This is the shell of a rope starter for a small engine. It carries the rope reel and lets in the engine's cooling air. Depths run outwards from the engine's mounting face.

- Engine: flat face of 200 mm diameter, four M6 threads on a 185 mm circle; mountable in 45° steps.
- Reel, on the same axis: rims of 138 mm at 35 mm depth and 132 mm at 45 mm. Its 4 mm rope must not slip past them.
- Rope: leaves 39.5 mm deep, on a line 47 mm beside the axis, through an eyelet with a 9.6 mm barrel and a 14 mm bead inside. The eyelet needs a flat seat.
- Floor: carries a flat 90 mm steel disc at 59.9 mm depth. A post passes through on 11.6 mm, with a 15 × 1.1 mm head outside that must not stand proud. It brings up to 25 Nm of bending.
- Air: at least 45 cm², no gap over 5 mm.
- Depth up to 70 mm, mass up to 0.4 kg; outdoors; 200,000 a year.

The mass limit and the volume point to drawn sheet: DC01, 0.91 mm thick, about 0.33 kg, powder coated. The 90 mm disc spreads the post's bending, so the floor can stay this thin.

The wall is a cone leaning 16°, which draws easily and passes both reel rims at about 3 mm, too close for a 4 mm rope. Where the rope leaves, a bulge gives the eyelet a flat end wall, leaning 4° for the draw. In the bulge the gap beside the rims opens to nearly 20 mm; there only the rope's tension towards the eyelet, which sits level with the reel's groove, keeps it between the rims. The floor is dished inwards by 1.2 mm, and the post's 1.1 mm head sits in the hollow. Floor and mouth radii are at least 4 mm, over four thicknesses.

Eight 7.5 mm holes give the 45° steps. Air enters through 36 columns of six slanted slots, 3.6 mm wide, about 57 cm² in all. The webs between slots come out at 1.0 to 1.1 mm where the punch meets the wall squarely, but at only 0.89 mm in the columns pierced most from the side. That is less than the sheet's thickness, so these webs may twist or tear in piercing. The slots must become 3.4 mm wide, which leaves about 1.1 mm even there and still about 54 cm² of air. All holes are cut after drawing, the vents by side cams.

CAD program (build123d, mm):

```python
"""Housing. z runs from the outside of the floor towards the engine, whose mounting face is at z = DEPTH: a depth in the brief is DEPTH - z."""

from math import copysign, cos, radians, tan
from build123d import *

SHEET = 0.91
DEPTH = 62
FLANGE_D = 200
BOLT_CIRCLE, BOLT_HOLE, BOLT_COUNT, BOLT_START = 185, 7.5, 8, -23  # for the M6 screws of the engine's fan cover
CONE_R, CONE_LEAN = 64.5, 16  # inside of the wall, run on to z = 0
FLOOR_FILLET, MOUTH_FILLET = 4, 5
DISH_R, DISH_H, DISH_SLOPE, DISH_FILLET, PILOT_HOLE = 47, 1.2, 30, 3, 11.6  # the floor is dished for the post's rivet head
BULGE_END, END_LEAN, BULGE_SIDE, SIDE_LEAN, BULGE_NOSE, BULGE_BLEND = 68, 4, 68.5, 10, 7, 8
EXIT_Y = 47
ROPE_Z = 22.5
VENT_MIDDLE, BANK_GAP, BANK_COLUMNS, VENT_STEP = 206, 11.6, (16, 20), 7.7  # a bank of columns on either side of a gap
VENT_Z, VENT_W, SLOT_COUNT, SLOT_PITCH, SLOT_W, SLOT_SLANT = 42.5, 8.4, 6, 5.3, 3.6, 26
SLOT_CORNER, SLOT_TIP, TIP_AT = 1, 2.2, 0.5
CAM_REACH = 32  # neighbouring columns are pierced from one side, not each square to the wall
VENT_ANGLES = [VENT_MIDDLE + side * (BANK_GAP / 2 + k * VENT_STEP) for side, count in zip((-1, 1), BANK_COLUMNS) for k in range(count)]
EYE_HOLE = 9.6
DRAFT = 1
ON_FLOOR = (Align.CENTER, Align.CENTER, Align.MIN)


def lean(height, angle=DRAFT):
    return height * tan(radians(angle))


def turned(point, angle):
    return Vector(point).rotate(Axis.Z, angle)


EXIT = Pos(BULGE_END - lean(DEPTH - ROPE_Z, END_LEAN), EXIT_Y, ROPE_Z) * Rot(Y=END_LEAN) * Plane.YZ.location
VENT_WALL = Plane((CONE_R + lean(VENT_Z, CONE_LEAN), 0, VENT_Z), x_dir=(0, 1, 0), z_dir=(1, 0, -lean(1, CONE_LEAN))).offset(SHEET / 2)


def draw_form(grow):
    """The shape of the housing's inside, grown by a thickness: cone with dished floor, rope bulge and flange."""
    floor, mouth = SHEET - grow, DEPTH - grow
    cone_r = CONE_R + grow / cos(radians(CONE_LEAN))
    side = BULGE_SIDE + grow / cos(radians(SIDE_LEAN))
    dish_r = DISH_R - lean(grow, DISH_SLOPE / 2)
    with BuildPart() as form:
        with BuildSketch(Plane.YZ):
            Polygon((0, floor), (side - lean(DEPTH - floor, SIDE_LEAN), floor), (side - lean(grow, SIDE_LEAN), mouth), (0, mouth), align=None)
        extrude(amount=FLANGE_D / 2)
        split(bisect_by=Plane(EXIT).offset(grow), keep=Keep.BOTTOM)
        with Locations((0, 0, floor)):
            Cone(cone_r + lean(floor, CONE_LEAN), cone_r + lean(mouth, CONE_LEAN), mouth - floor, rotation=(0, 0, 180), align=ON_FLOOR)
        upright = form.edges().filter_by(lambda e: e.bounding_box().size.Z > DEPTH / 2 and e.center().X > 0)
        fillet(upright.filter_by(GeomType.LINE), BULGE_NOSE + grow)
        fillet(form.edges().filter_by(lambda e: e in upright), BULGE_BLEND - grow)
        fillet(form.edges().group_by(Axis.Z)[0], FLOOR_FILLET + grow)
        with Locations((0, 0, floor)):
            Cone(dish_r + lean(DISH_H, 90 - DISH_SLOPE), dish_r, DISH_H, align=ON_FLOOR, mode=Mode.SUBTRACT)
        foot, *_, top = form.edges(Select.LAST).sort_by(Axis.Z)
        fillet(foot, DISH_FILLET + grow)
        fillet(top, DISH_FILLET - grow)
        with Locations((0, 0, mouth)):
            Cylinder(FLANGE_D / 2, SHEET, align=ON_FLOOR)
        fillet(form.faces().filter_by(Plane.XY).sort_by(Axis.Z)[-2].inner_wires()[0].edges(), MOUTH_FILLET - grow)
    return form.part


def vent_way(angle):
    """The side from which a column is pierced: by one of four wide cams, or by a narrow one between two of them."""
    narrow = VENT_MIDDLE + 90 * round((angle - VENT_MIDDLE) / 90)
    return narrow if abs(angle - narrow) < 45 - CAM_REACH else narrow + copysign(45, angle - narrow)


def vent_slots(angle):
    """The corners of each slot of a column, as centre and diameter. The first and the last slot run out to a tip."""
    wide = round(vent_way(angle) - VENT_MIDDLE) % 90
    corner = SLOT_CORNER if wide else SLOT_W / 2  # a narrow cam's slots have round ends
    way = turned((1, 0), SLOT_SLANT)
    reach, rise = way * (VENT_W / 2 - corner) / way.X, Vector(0, (SLOT_W / 2 - corner) / way.X)
    end = [(reach + side * rise, 2 * corner) for side in ((1, -1) if wide else (0,))]
    tip = (turned(way, 90) * (SLOT_W - SLOT_TIP) / 2 - way * TIP_AT, SLOT_TIP)
    shapes = [[tip, *end], *[[*[(-at, d) for at, d in end], *end]] * (SLOT_COUNT - 2), [(-at, d) for at, d in (tip, *end)]]
    return [[(turned(VENT_WALL.from_local_coords(place.position + at), angle), d) for at, d in shape]
            for place, shape in zip(GridLocations(0, SLOT_PITCH, 1, SLOT_COUNT).local_locations, shapes)]


def vent_punches(angle):
    view = Plane(turned(VENT_WALL.origin, angle), x_dir=turned((0, 1), vent_way(angle)), z_dir=turned((1, 0), vent_way(angle)))
    with BuildPart() as punches:
        for slot in vent_slots(angle):
            with BuildSketch(view):
                for at, d in slot:
                    with Locations(tuple(view.to_local_coords(at))[:2]):
                        Circle(d / 2)
                make_hull()
        extrude(amount=1.5 * VENT_W, both=True)
    return punches.part


with BuildPart() as housing:
    add(draw_form(SHEET))
    add(draw_form(0), mode=Mode.SUBTRACT)
    Hole(PILOT_HOLE / 2)
    with PolarLocations(BOLT_CIRCLE / 2, BOLT_COUNT, BOLT_START):
        Hole(BOLT_HOLE / 2)
    with Locations(EXIT):
        Cylinder(EYE_HOLE / 2, 4 * SHEET, mode=Mode.SUBTRACT)
    add([vent_punches(angle) for angle in VENT_ANGLES], mode=Mode.SUBTRACT)

result = housing.part
```
